A flat rotor switches the liquid in a titrator's burette. This part turns the rotor and passes a spring's force to it. Distances run down from the rotor's back face, and angles from the coupling's set screw, anticlockwise as seen from the rotor.

- Rotor: 16.7 mm across, with two 2.1 mm holes, 2.5 mm deep, 5.8 mm from the axis at 150° and 300°. Pins of 2 x 5 mm drive it.
- Spring: 16 mm outside, 10 mm inside, 350 N, upper end at 3 mm.
- Fixed sleeve: 17 mm bore, closing to 8.1 mm between 31 and 35 mm.
- Coupling: 8 mm bore with its floor at 42.5 mm, and an M4 set screw at 39.2 mm.
- The parts must go together in one position only.
- The motor gives up to 0.9 N m, in quarter turns.
- Titrant can drip on it.
- Quantity: 1,500 a year.

I turn this from 304 stainless bar as a stem with a flat head, because its two jobs need different diameters.

The head is 16.4 mm across. It covers the 16 mm spring and clears the sleeve by 0.3 mm. Being 3 mm thick, it fills the room between spring and rotor, and the 350 N pass straight through it without bending it.

The stem is 7.96 mm, which leaves 0.07 mm all round in the sleeve and 0.02 mm in the coupling. Where the set screw's flat narrows it to 7.18 mm, 0.9 N m gives a shear of about 16 x 900 / (π x 7.18³) = 12 MPa.

Two holes, reamed to 1.98 mm, hold the pins by a press fit over the head's full thickness, and 2 mm of each pin stands out into the rotor. Shared equally, the torque puts 900 / (2 x 5.8) = 78 N on each. As they aren't opposite, the rotor fits one way only.

A flat, 6.5 mm long, lies under the set screw and fixes the coupling's angle. A small chamfer leads the stem in.

CAD program (CadQuery, mm):

```python
"""Spindle. Here z runs up from the stem's free end, so the rotor's back face is at z = 42.5; the set screw is on the +X side."""

from math import cos, radians, sin
import cadquery as cq

PIN_HOLE = 1.98
SPINDLE, SPINDLE_FLAT = [(3.6, 0), (3.98, 0.4), (3.98, 39.5), (8.2, 39.5), (8.2, 42.5)], (3.2, 6.5)


def polar(r, angle):
    return r * cos(radians(angle)), r * sin(radians(angle))


ROTOR_PINS = [polar(5.8, a) for a in (150, 300)]  # not opposite, so that the rotor fits one way only


def solid(profile):
    """A body of revolution from (r, z) points."""
    return (
        cq.Workplane("XZ")
        .polyline([(0, profile[0][1]), *profile, (0, profile[-1][1])])
        .close()
        .revolve(360, (0, 0, 0), (0, 1, 0))
    )


flat = (
    cq.Workplane("XY", origin=(SPINDLE_FLAT[0], 0, 0))
    .box(5 - SPINDLE_FLAT[0], 8, SPINDLE_FLAT[1], centered=(False, True, False))
)
pin_holes = (
    cq.Workplane("XY", origin=(0, 0, 39))
    .pushPoints(ROTOR_PINS)
    .circle(PIN_HOLE / 2)
    .extrude(4)
)

spindle = (
    solid(SPINDLE)
    .cut(flat)  # for the coupling's set screw
    .cut(pin_holes)
)

result = spindle
```
